Design the outer half-shell of a walking toy's left leg. The leg rocks 9 degrees each way at the hip; the sole stays level.

Datum: hip axis at the split plane.
- Hip axle: 4 mm steel, its 6.5 mm head resting 7.5 mm outward. A snap-in cover, 16.3 mm across and 1.3 thick, hides it, centred 1 mm forward and 2.6 down.
- Drive lever: flat, from 6 to 9.2 mm inward, with 4.1 mm holes at the hip and 11.5 mm below. The inner shell's 4 mm peg passes through the lower one and needs a seat beyond.
- Foot: turns 70 mm below the hip on a tower 10.4 mm wide, bored 6 mm outside and 5.8 inside. The link's pin, 2.5 x 12 mm, crosses the tower 12 mm behind this axis, and the shells must keep it from working out.
- A link, 3 mm thick, swings in the split plane up to 25 mm behind the hip. Its upper eye, 7 mm across, is 12 mm behind the hip, reaches 6.4 mm to each side of the split plane and moves 1.9 mm up and down in the leg.
- A mock piston leans back 14.5 degrees in the front of the leg. The two shells shut in its 7.9 mm head, whose top is 4.9 mm behind the hip and 17.4 below, and a tab 4 mm wide and 1.6 thick, 3.9 mm in front of the hip and 51.3 below.
- Four 2.3 x 8 tapping screws come from the inner side, at (back, down) 0, 70; 10.2, 34.6; 32, 25; and -11, 6.

Load: 50 N at the foot, so 3.5 N·m at the hip. 100,000 a year; this is the side buyers see.

The visible face must be clean and tough, so this is an ABS moulding with 1.5 mm walls, parted at the split plane, and every screw enters from the other side.

Bosses for the axle and for the lever's peg run 6 mm past the split plane, right up to the lever. The lever therefore lies against solid plastic at both holes, and its torque enters the shell over an 11.5 mm base.

The ankle is a peg moulded on the shell, 5.7 to 5.9 mm thick. It passes through the foot's tower, and the lowest screw runs up inside it, so it is held at both ends.

At the hip, a recess takes the axle's head. It has two catches for the cover's hooks and a notch where a blade can prise the cover out. The lower hem is cut away so that the level foot clears the swinging shell. The knee disc, damper and vents are decoration, and all face outward, the way the mould opens.

Two spots need more than a plain boss. Beyond the seat of the lever's peg, which ends 5.6 mm outward, a plain boss would be solid for 6.5 mm, up to the top of the rim round the hip cover, and would sink the face there. So a core 1 mm high runs on from the lower side of the seat's bore to 9.9 mm outward, which leaves 2.2 under the rim, 2.3 beside the cover's recess and 1.5 beside the cover's seat. The rest of the bore stops at 5.6, or it would break into that recess. Over the end of the screw hole at 10.2, 34.6 the slanted face alone would leave only 0.5 mm. A mock rivet, 5 mm across and 1 mm proud, makes that 1.5. A 2.3 x 6 screw in a hole 1 mm shorter would save the rivet, but the four screws would no longer be alike, and an 8 mm one put there by mistake would run 0.5 mm into the skin.

The model, in build123d:

```python
"""Left outer leg. x runs outward from the split plane, y back and z up from the ground; the hip axis is at y = -2, z = 89."""

import math
from functools import cache
from build123d import *

X, Y, Z = Vector(1, 0, 0), Vector(0, 1, 0), Vector(0, 0, 1)
WALL = 1.5
EDGE = 0.9  # usual radius of an edge; this shell's are 0.7
DRAFT = math.tan(math.radians(1))
BOSS_DRAFT = math.tan(math.radians(0.6))
ENGRAVE = 0.35
RUN = 0.15  # play of a moulded bore on a steel pin
PILOT_D, CLEAR_D, POST_D, WELL_D, WELL_BORE, WELL_FLOOR, SPIGOT = 1.8, 2.5, 4.6, 6.8, 4.8, 1.4, 0.8
HIP = (-2, 89)
LEG_LENGTH = 70
LINK_GAP = 12
ANKLE = (HIP[0], HIP[1] - LEG_LENGTH)
REAR_ANKLE = (ANKLE[0] + LINK_GAP, ANKLE[1])
HIP_DRUM, HIP_DRUM_R, HIP_OUT, HIP_IN = (-3, 86.4), 16.8, 11.4, 10.8
KNEE, KNEE_R, KNEE_X, KNEE_STRAP = (27.2, 63), 13, 14, 3.8
SHIN_X = 12
SHIN_FRONT = [(-15, 28), (2.3, 47.8)]
SHIN_BAND = [(8.6, -8.3, 23.3), (8.6, 7.3, 46.5), (SHIN_X, -5.2, 20.6)]
HIP_BOX = dict(about=(0, -4, 82), side=[(-17, 97), (-20.6, 93.5), (-20.6, 78.4), (-9, 71), (8, 68.6), (12, 80), (6, 97), (-17, 97)], top=[(6.6, -20.6), (10.2, -17), (10.2, 12)],
               bevels=[[(6.6, -20.6, 79.4), (6.6, -9, 71.8), (10.2, -9, 75.8)]])
THIGH = dict(about=(0, 16, 78), side=[(0, 101), (11, 98), (37.5, 73), (30, 57), (7, 66), (0, 80), (0, 101)], top=[(9.4, 0), (9.4, 40)], bevels=[[(6.4, 11, 98), (6.4, 37.5, 73), (9.4, 9, 95.8)]])
SHIN = dict(about=(0, 14, 35), side=[(-17.9, 9), (19, 63.9), (35.6, 62), (28.2, 9), (-17.9, 9)], top=[(SHIN_X, -20), (SHIN_X, 40)],
            bevels=[SHIN_BAND, [(SHIN_X, 25, 48), (SHIN_X, 19, 22), (7.6, 33.7, 48)]])
RIDGE = dict(about=(0, 0, 32), side=[(-15, 10), *SHIN_FRONT, (16, 47.8), (6, 10), (-15, 10)], bevels=[[(5.2, -15, 28), (5.6, 2.3, 47.8), (8.6, -8.3, 23.3)]], top=[(9.6, -20), (9.6, 20)])
WEB = dict(about=(0, 11, 57), side=[(-1, 42), (7.4, 73), (22, 73), (22, 42), (-1, 42)], bevels=[[(3.4, 0, 47.4), (3.8, 5.8, 70), (8.6, 16, 60)]], top=[(8.9, 0), (8.9, 20)])
CUFF = dict(about=(0, -5, 17), side=[(-26.4, 9), (-15.6, 27.9), (-12, 28.6), (4, 28.6), (4, 9), (-26.4, 9)],
            bevels=[[(5.4, -15.4, 28), (12.6, -5.6, 20.4), (14.7, -6.8, 12)], [(5, -15, 28.2), (12.6, -5.2, 20.5), (9, -3, 25.5)]], top=[(15.4, -20), (15.4, 5)])
VENT_FACE = [(SHIN_X, 17, 30), (12.3, -4.2, 21), (24, 5.7, 13)]
OUTER_FLARE = dict(about=(4, 8, 16), side=[(-8, 34), (-8, 9.5), (25, 9.5), (25, 34), (-8, 34)],
                   bevels=[VENT_FACE, [(12.3, -5.4, 20.3), (14.7, -6.5, 12), (24, 5.7, 13)], [(SHIN_X, 17, 30), (23, 15, 17), (11, 25, 17)], [(24, 5.7, 13), (23, 15, 17), (23.4, 15, 10)]])
INNER_FLARE = dict(about=(4, 8, 16), side=[(-8, 34), (-8, 9.5), (25, 9.5), (25, 34), (-8, 34)],
                   bevels=[[(SHIN_X, 15, 29), (12.2, -4.2, 21), (17, 8, 13)], [(12.2, -5.4, 20.3), (13.8, -6.5, 12), (17, 8, 13)], [(SHIN_X, 15, 29), (16.5, 15, 15), (10.6, 25, 17)]])
HEM = [(-30, 24.8), (-17, 24.4), (-6.5, 12), (6, 12.8), (15, 16.6), (34, 18.6), (34, 0), (-30, 0)]
VENT, VENT_PITCH = [(13.4, 26.4), (2.4, 21.6), (6.4, 16.4), (13, 20.6)], 1.7
DAMPER = [(22.6, 50), (15, 36.5)]
LEG_SCREWS = [(6.3, *ANKLE), (2, 8.2, 54.4), (0, 30, 64), (0, -13, 83)]  # x: how far into the inner half the post reaches
LEVER_X = (-9.2, -6)
LEVER_W = 13.6
LEVER_PEG = (HIP[0], HIP[1] - 11.5)
LEVER_PEG_D = 4
LINK_PLAY = 0.1
COVER_R, COVER_T, RECESS_R, RECESS_X = 8.15, 1.3, 7.5, (6.1, 7.4)  # the hip cover snaps into a recess: underside and top of its floor
HOOK_W = 3.5
HOOK_CATCH = 3.1
HOOK_ANGLE = -45
HIP_D = 4
EYE_D = 7
EYE_X = 6.4
EYE_SWING = 9.2
PISTON_AT, PISTON_TILT, PISTON_L, PISTON_TAB = (-3.6, 46.4), 14.5, 26, (-9.8, -8.2)
KNUCKLE_SEAT = [(-1.2, 43.85), (2.25, 47.8), (2.15, 47.9), (-1.2, 47.3)]
TOWER_X = 5
PIN_L, ANKLE_D = 12, 5.8  # length of the link's pin in the foot; thickness of the ankle's peg


def polar(centre, radius, angle):
    return centre[0] + radius * math.cos(math.radians(angle)), centre[1] + radius * math.sin(math.radians(angle))


def cut(*tools):
    add(list(tools), mode=Mode.SUBTRACT)


def on_x(point, x=0):
    return Vector(x, *point)


def plane_of(points, about):
    """The plane through three points, facing away from about."""
    a, b, c = map(Vector, points)
    normal = (b - a).cross(c - a).normalized()
    return Plane(a, z_dir=normal if normal.dot(a - Vector(about)) > 0 else -normal)


def faceted(body, pull, seam=0.0, inset=0.0, edge=EDGE, proud=0.0):
    """A convex body of flat faces with rounded edges, drafted along pull from the seam; inset moves every face inward, proud outward."""
    about, faces = Vector(body["about"]), [[Vector(p) for p in face] for face in body.get("bevels", ())]
    for view, place, along in (("front", lambda p: Vector(p[0], 0, p[1]), Y), ("side", on_x, X), ("top", Vector, Z)):
        line = [place(p) for p in body.get(view, ())]
        faces += [[a, b, a + along] for a, b in zip(line, line[1:])]
    planes = [(p.origin, p.z_dir) for p in (plane_of(face, about) for face in faces)]
    planes += [(Vector(p), Vector(p).normalized() * math.copysign(1, (Vector(p) - about).dot(Vector(p)))) for p in body.get("ends", ())]
    if body.get("twin", True):
        planes += [(Vector(-p.X, p.Y, p.Z), Vector(-n.X, n.Y, n.Z)) for p, n in planes if abs(n.X) > 1e-6]
    radius = 0 if inset else edge
    solid = Solid.make_box(200, 200, 200, Plane(about - Vector(100, 100, 100)))
    for point, normal in planes:
        if abs(normal.dot(pull)) < DRAFT:
            across = (normal - pull * normal.dot(pull)).normalized()
            slide = pull - normal * normal.dot(pull)
            point += slide * ((seam * sum(pull) - point.dot(pull)) / slide.dot(pull))
            normal = (across + pull * DRAFT).normalized()
        point -= normal * (inset + radius)
        if max((Vector(v) - point).dot(normal) for v in solid.vertices()) > 0.02:
            solid = solid.split(Plane(point, z_dir=normal), Keep.BOTTOM)
    return solid.offset_3d([], radius + proud, kind=Kind.ARC) if radius else solid


def block(x, y, z):
    """A box between two values along each axis."""
    (x0, x1), (y0, y1), (z0, z1) = sorted(x), sorted(y), sorted(z)
    return Solid.make_box(x1 - x0, y1 - y0, z1 - z0, Plane((x0, y0, z0)))


def rod(a, b, d, d_end=None):
    """A cylinder or cone from a to b."""
    a, b = Vector(a), Vector(b)
    plane = Plane(a, z_dir=b - a)
    return Solid.make_cylinder(d / 2, (b - a).length, plane) if d_end in (None, d) else Solid.make_cone(d / 2, d_end / 2, (b - a).length, plane)


def turned(profile, origin, axis, seam=None):
    """The profile (radius, height) revolved about the axis through origin."""
    plane = Plane(origin, x_dir=seam, z_dir=axis)
    return Solid.revolve(Face(Wire.make_polygon([plane.from_local_coords((r, 0, h)) for r, h in profile])), 360, Axis(origin, axis))


def led_in(a, b, d, chamfer):
    """A bore from a to b with a lead-in at both mouths."""
    a, b, r = Vector(a), Vector(b), d / 2
    length = (b - a).length
    return turned([(0, -0.1), (r + chamfer + 0.1, -0.1), (r, chamfer), (r, length - chamfer), (r + chamfer + 0.1, length + 0.1), (0, length + 0.1)], a, (b - a).normalized())


def narrowed(outline, by):
    """An outline with every side moved inward."""
    points = [Vector(p) for p in outline]
    sides = list(zip(points, points[1:] + points[:1]))
    turn = math.copysign(1, sum(a.cross(b).Z for a, b in sides))
    inward = [Z.cross(b - a).normalized() * turn for a, b in sides]
    return [tuple(p + (m + n) * (by / (1 + m.dot(n))))[:2] for p, m, n in zip(points, inward[-1:] + inward, inward)]


def prism(view, outline, start, end, draft=0.0):
    """An outline in the "front", "side" or "top" view, extruded from start to end; draft narrows it on the way."""
    place = {"front": lambda p, t: (p[0], t, p[1]), "side": lambda p, t: (t, *p), "top": lambda p, t: (*p, t)}[view]
    near, far = [place(p, start) for p in outline], [place(p, end) for p in narrowed(outline, abs(end - start) * draft)]
    sides = [[near[k - 1], near[k], far[k], far[k - 1]] for k in range(len(near))]
    return Solid(Shell([Face(Wire.make_polygon(face)) for face in (near, far, *sides)])).fix()


def box2(a, b):
    return [(a[0], b[0]), (a[1], b[0]), (a[1], b[1]), (a[0], b[1])]


def strip(a, b, width):
    """The outline of a straight band from a to b."""
    side = Z.cross(Vector(b) - Vector(a)).normalized() * (width / 2)
    return [(p[0] + s * side.X, p[1] + s * side.Y) for p, s in ((a, 1), (b, 1), (b, -1), (a, -1))]


def layer(solid, plane, low, high):
    """What lies between two heights over a plane: for ribs and grooves on a slanted face."""
    return solid & Solid.make_box(400, 400, high - low, Plane(plane.from_local_coords((-200, -200, low)), plane.x_dir, plane.z_dir))


def fused(solids):
    return solids[0].fuse(*solids[1:]) if len(solids) > 1 else solids[0]


def post(at, way, length):
    """The boss that a screw cuts into, from its mouth to the wall."""
    return rod(at, Vector(at) + way * length, POST_D, POST_D + 2 * length * BOSS_DRAFT)


def pilot_hole(at, way, depth):
    return turned([(0, -0.1), (PILOT_D / 2 + 0.4, -0.1), (PILOT_D / 2 + 0.02, 0.4), (PILOT_D / 2 + 0.02 - depth * BOSS_DRAFT, depth), (0, depth)], at, way)


def well(at, way, length):
    """The tube that takes a screw's head and centres its post."""
    return rod(Vector(at) + way * SPIGOT, Vector(at) - way * length, WELL_D, WELL_D + 2 * length * BOSS_DRAFT)


def well_mouth(at, way):
    r = POST_D / 2 + 0.08
    return turned([(0, -WELL_FLOOR - 0.1), (CLEAR_D / 2, -WELL_FLOOR - 0.1), (CLEAR_D / 2, 0), (r, 0), (r, SPIGOT - 0.3), (r + 0.4, SPIGOT + 0.1), (0, SPIGOT + 0.1)], at, way)


def well_bore(at, way, length):
    return rod(Vector(at) - way * WELL_FLOOR, Vector(at) - way * length, WELL_BORE, WELL_BORE + 2 * length * BOSS_DRAFT)


@cache
def leg_skin(outer, inset=0.0):
    """The outer body of a leg's outer or inner half."""
    side = HIP_OUT if outer else HIP_IN
    drum = [(0, -3), (HIP_DRUM_R + 0.1 - inset, -3), (HIP_DRUM_R - 0.15 - inset, side - 3.4 - 0.4 * inset), (HIP_DRUM_R - 0.6 - inset, side - 2.4 - 0.6 * inset), (HIP_DRUM_R - 3 - 0.4 * inset, side - inset), (0, side - inset)]
    knee = [(0, -3), (KNEE_R + 0.1 - inset, -3), (KNEE_R - 0.15 - inset, KNEE_X - 3.4 - 0.3 * inset), (KNEE_R - 2 - 0.6 * inset, KNEE_X - inset), (0, KNEE_X - inset)]
    bodies = [faceted(body, X, 0, inset, 0.7) for body in (HIP_BOX, THIGH, SHIN, RIDGE, WEB, CUFF, OUTER_FLARE if outer else INNER_FLARE)]
    if not inset:
        strap = turned([(r + ENGRAVE * (r > 0), x + ENGRAVE * (x > 0)) for r, x in knee], on_x(KNEE), X, Z)
        bodies.append(strap & prism("side", box2((KNEE[0] - 15, KNEE[0] + 15), (KNEE[1] - KNEE_STRAP, KNEE[1] + KNEE_STRAP)), -4, 16, DRAFT))
    return fused([*bodies, turned(drum, on_x(HIP_DRUM), X, Y), turned(knee, on_x(KNEE), X, -Y)])


def leg_notches(outer):
    """Openings that run in from the seam: the hem, the piston's sockets and the lever's way."""
    top = piston_place() * Location((0, 0, PISTON_L))
    notches = [prism("side", HEM, -1, 30, -BOSS_DRAFT), rod(top.position - piston_way() * 5.6, top.position + piston_way() * 0.2, 8.2), piston_place() * block((-1, 2.2), (-3.5, 3.5), (PISTON_TAB[0] - 0.1, PISTON_TAB[1] + 0.1))]
    notches.append(prism("side", KNUCKLE_SEAT, -1, 5.8))
    return notches if outer else notches + [prism("side", box2((HIP[0] - LEVER_W / 2 - 0.2, HIP[0] + LEVER_W / 2 + 0.2), (96.8, 106)), -1, 13)]


def hip_recess():
    """The cover's seat, the room under it for the axle's head, and the notch where a blade prises it out."""
    seat = HIP_OUT - COVER_T
    room = turned([(0, RECESS_X[1]), (RECESS_R - 0.03, RECESS_X[1]), (RECESS_R, seat), (COVER_R + RUN, seat), (COVER_R + RUN + 0.05, HIP_OUT + 1), (0, HIP_OUT + 1)], on_x(HIP_DRUM), X)
    notch = prism("side", strip(polar(HIP_DRUM, 7, HOOK_ANGLE), polar(HIP_DRUM, COVER_R + 0.7, HOOK_ANGLE), 3), HIP_OUT + 1, seat - 0.4, DRAFT)
    return room + notch + hook_band(5.6, RECESS_R - 0.1, HOOK_W + 0.6, HOOK_CATCH, RECESS_X[1] + 0.1)


def hook_band(inner, outer, width, x0, x1):
    """Two pieces of a ring, where the cover's hooks lie."""
    band = prism("side", strip(polar(HIP_DRUM, 10, HOOK_ANGLE), polar(HIP_DRUM, -10, HOOK_ANGLE), width), 0, 12, -BOSS_DRAFT)
    return turned([(inner, x0), (outer, x0), (outer + 0.05, x1), (inner, x1)], on_x(HIP_DRUM), X) & band


def eye_guide(width, end):
    """The path of the link's upper eye through the inner shell; not used for the outer one."""
    with BuildPart() as guide:
        with BuildSketch(Plane.YZ.offset(EYE_X - 3)):
            with BuildLine() as swing:
                CenterArc(HIP, LINK_GAP, -EYE_SWING, 2 * EYE_SWING)
            SlotArc(swing.line.edge(), width)
        extrude(amount=end - EYE_X + 3, taper=-0.6)
    return guide.part


def piston_place():
    return Location(on_x(PISTON_AT), (-PISTON_TILT, 0, 0))


def piston_way():
    return Z.rotate(Axis.X, -PISTON_TILT)


outer = True

inner, side = leg_skin(outer, WALL / 2), HIP_OUT if outer else HIP_IN
spots, collar = [Vector(p) for p in LEG_SCREWS], rod(on_x(ANKLE, TOWER_X + 0.5), on_x(ANKLE, 20), ANKLE_D + 1.8, ANKLE_D + 2.1)
with BuildPart() as half:
    add(leg_skin(outer))
    cut(leg_skin(outer, WALL), block((-40, 0), (-50, 60), (0, 120)))
    # Ribbed pad on the hip, rim of the hip cover, mock damper
    add([prism("side", [(-20, z), (-21.2, z + 0.15), (-21.2, z + 0.95), (-20, z + 1.1)], 0, 4.6, DRAFT) for z in (80.2 + 1.4 * k for k in range(9))] + [prism("side", box2((-20.8, -20), (79.6, 93)), 0, 5.2, DRAFT)])
    if outer:
        add(turned([(8.6, side - 0.4), (9, side + 0.7), (10.6, side + 0.7), (11.4, side - 0.4)], on_x(HIP_DRUM), X))
    top, eye = DAMPER
    add([prism("side", strip(top, eye, 4.6), SHIN_X - 0.9, SHIN_X + 1.2, 0.25), rod(on_x(eye, SHIN_X - 0.6), on_x(eye, SHIN_X + 1.9), 6.6, 5.4), rod(on_x(top, SHIN_X - 0.9), on_x(top, SHIN_X + 1.5), 5.4, 4.4)])
    down = (Vector(eye) - Vector(top)).normalized()
    add([prism("side", strip(*[tuple(Vector(top) + down * t) for t in (k, k + 1)], 4), SHIN_X + 0.2, SHIN_X + 1.6, 0.2) for k in (4, 6, 8)])
    y, z = REAR_ANKLE
    add(prism("side", box2((y - 0.65, y + 0.55), (z - 2.6, z + 2.6)), PIN_L / 2 + 0.3, 24, -BOSS_DRAFT) & inner)  # keeps the link's pin in the foot
    # Boss of the knee, seams and rivets
    band = plane_of(SHIN_BAND, SHIN["about"])
    ridge = plane_of(RIDGE["bevels"][0], RIDGE["about"])
    add(turned([(0, KNEE_X - 0.2), (6.6, KNEE_X - 0.2), (6.1, KNEE_X + 0.7), (0, KNEE_X + 0.7)], on_x(KNEE), X) & block((0, 20), (0, 50), (40, KNEE[1] + KNEE_STRAP - 0.8)))
    cut(layer(prism("side", strip((6.9, 46.2), (3.6, 47), 0.6), 0, 20), ridge, -ENGRAVE, 0.3), prism("side", strip((12.6, 30.6), (9.8, 29.4), 0.6), SHIN_X - 0.5, SHIN_X + 0.1))
    cut(rod(on_x(eye, SHIN_X + 1.5), on_x(eye, SHIN_X + 3), 3),
        layer(prism("side", strip((6.6, 46.4), (10.2, 43.8), 0.6), 0, 20), band, -ENGRAVE, 1), *[layer(rod(on_x(p), on_x(p, 20), 1.5), band, -ENGRAVE, 1) for p in ((6.9, 42), (5.4, 39.6))])
    if outer:
        face = plane_of(VENT_FACE, OUTER_FLARE["about"])
        slots = [prism("side", strip((-4 + VENT_PITCH * k, 29), (9.6 + VENT_PITCH * k, 14), 0.7), 0, 30) & prism("side", VENT, 0, 30) for k in range(1, 9)]
        cut(layer(prism("side", narrowed(VENT, -0.4), 0, 30), face, -0.2, 1))
        cut(*[layer(slot, face, -0.55, 1) for slot in slots])
        # Mock rivet that thickens the slanted face over the end of the second screw's hole
        web, at = plane_of(WEB["bevels"][0], WEB["about"]), LEG_SCREWS[1][1:]
        add(layer(rod(on_x(at), on_x(at, 20), 5.2, 4.5), web, -0.5, 1))
        # Posts for the screws, the hip axle and the lever's peg
        mouths = [Vector(-at.X, at.Y, at.Z) for at in spots]
        clip = inner + block((-9, 0.1), (-30, 40), (10, 100))
        bosses = [post(at, X, 24) for at in mouths] + [collar, rod(on_x(ANKLE, -TOWER_X - 0.35), on_x(ANKLE, TOWER_X + 1), ANKLE_D - 0.14, ANKLE_D + 0.1)]
        bosses += [rod(on_x(p, LEVER_X[1] + 0.05), on_x(p, 12), d + 2.6, d + 3) for p, d in ((HIP, HIP_D), (LEVER_PEG, LEVER_PEG_D))]
        add([boss & clip for boss in bosses] + [rod(on_x(HIP_DRUM, RECESS_X[0]), on_x(HIP_DRUM, side - 0.7), 18.6, 18.8), hook_band(RECESS_R - 0.6, RECESS_R + 1.4, HOOK_W + 0.4, HOOK_CATCH, RECESS_X[0] + 0.1)])
        cut(*[pilot_hole(at, X, depth) for at, depth in zip(mouths, (17.5, 7.1, 12.4, 9.8))], hip_recess())
        cut(rod(on_x(HIP, -7), on_x(HIP, 8), HIP_D + 0.38, HIP_D + LINK_PLAY), rod(on_x(LEVER_PEG, -7), on_x(LEVER_PEG, 5.6), LEVER_PEG_D + RUN, LEVER_PEG_D - 0.1))
        # The lower side of the peg's bore runs on to the wall, so that the boss doesn't sink the face; the rest would break into the cover's recess
        y, z = LEVER_PEG
        cut(rod(on_x(LEVER_PEG, 5.5), on_x(LEVER_PEG, side - WALL), LEVER_PEG_D - 0.2, LEVER_PEG_D - 0.3) & prism("side", box2((y - 3, y + 3), (z - 3, z - 0.9)), 5, 10, BOSS_DRAFT))
    else:
        clip = inner + block((-1, 0.1), (-30, 40), (10, 100))
        add([well(at, -X, 20) & clip for at in spots] + [collar & clip, rod(on_x(LEVER_PEG, side - 1), on_x(LEVER_PEG, 3.6), LEVER_PEG_D, LEVER_PEG_D - 0.12)])
        cut(*[well_bore(at, -X, 20) for at in spots])
        cut(*[well_mouth(at, -X) for at in spots], led_in(on_x(HIP, side - WALL), on_x(HIP, side), HIP_D + LINK_PLAY, 0.3))
        # Guide that keeps the link's upper eye in place while the leg is put on
        add(eye_guide(EYE_D + 2.5, side - 0.8))
        cut(eye_guide(EYE_D + 0.5, side + 1))
    cut(*leg_notches(outer))

result = half.part
```
